Each foot of a vacuum pump's carrying handle needs a firm seat 10 mm above a flat on the ribbed crankcase, one seat on the left and one on the right, so 3,000 a year. Taking the handle's M5 screw as datum, the foot reaches 16 mm forward, 10 mm back, 17.3 mm inboard and 8 mm outboard; the crankcase has a thread for that screw and a second M5 thread 15 mm outboard, and its flat is bounded by ribs 21 mm forward, 11 mm back and 23.7 mm inboard, but open outboard, where it ends at a downward slope 16.75 mm from the datum. Lifting the pump with 145 N at a grip 46 mm behind the screws pulls each screw with 72.5 × (46 + 16)/16 = 281 N and presses the foot's front edge down with 281 − 72.5 = 208 N, on a bench that gets splashed, and the seat should stay on the pump when the handle is taken off.

This is a spacer under clamp load, so it should be solid, flat and hard enough not to creep under the screw. Aluminium 6061-T6 flat bar, 30 × 10 mm, already has the section; the shop saws it to 38 mm, drills two holes and paints it.

The 30 mm width takes the 26 mm foot and leaves 4 mm in front, so the foot's pressing front edge lies on metal. That puts both 5.5 mm holes 5 mm off the centre line. As the holes are plain and go right through, turning the block over gives the opposite hand, and one part serves both sides.

The length holds the foot and, beside it, the head of a second M5 screw. This screw keeps the block on the crankcase when the handle comes off. With a 9.5 mm head it clears the foot by 15 − 8 − 4.75 = 2.25 mm. The block's last 3.75 mm overhang the crankcase's flat, but the flat reaches 1.75 mm past this screw's axis, so the screw still pulls the block down flat.

CAD program (FreeCAD, mm):

```python
"""Handle block, as it lies on the pump's left.

The origin is the middle of the inboard end, on the underside: x runs outboard, y to the rear, z up.
The handle's screw, the brief's datum, is at x = 17.5, y = 5.
HANDLE_X and BLOCK_X count rearward from the crankcase's middle; LUG_Y, BLOCK_FROM and BLOCK_SCREW_Y count outboard from it.
"""

import FreeCAD as App
import Part
from FreeCAD import Vector

CLEAR = {3: 3.4, 4: 4.5, 5: 5.5, 6: 6.6}
HANDLE_X = 39
LUG_Y = 78
HEEL = 10
BLOCK_W, BLOCK_H, BLOCK_FROM, BLOCK_L, BLOCK_SCREW_Y = 30, 10, 60.5, 38, 93
BLOCK_X = HANDLE_X + HEEL - BLOCK_W / 2

block = Part.makeBox(BLOCK_L, BLOCK_W, BLOCK_H, Vector(0, -BLOCK_W / 2, 0))
block = block.makeFillet(1, [e for e in block.Edges if abs(e.Length - BLOCK_L) < 1e-6])
for y in (LUG_Y, BLOCK_SCREW_Y):
    hole = Part.makeCylinder(CLEAR[5] / 2, BLOCK_H + 2, Vector(y - BLOCK_FROM, HANDLE_X - BLOCK_X, -1))
    block = block.cut(hole)

result = block
Part.show(result)
```
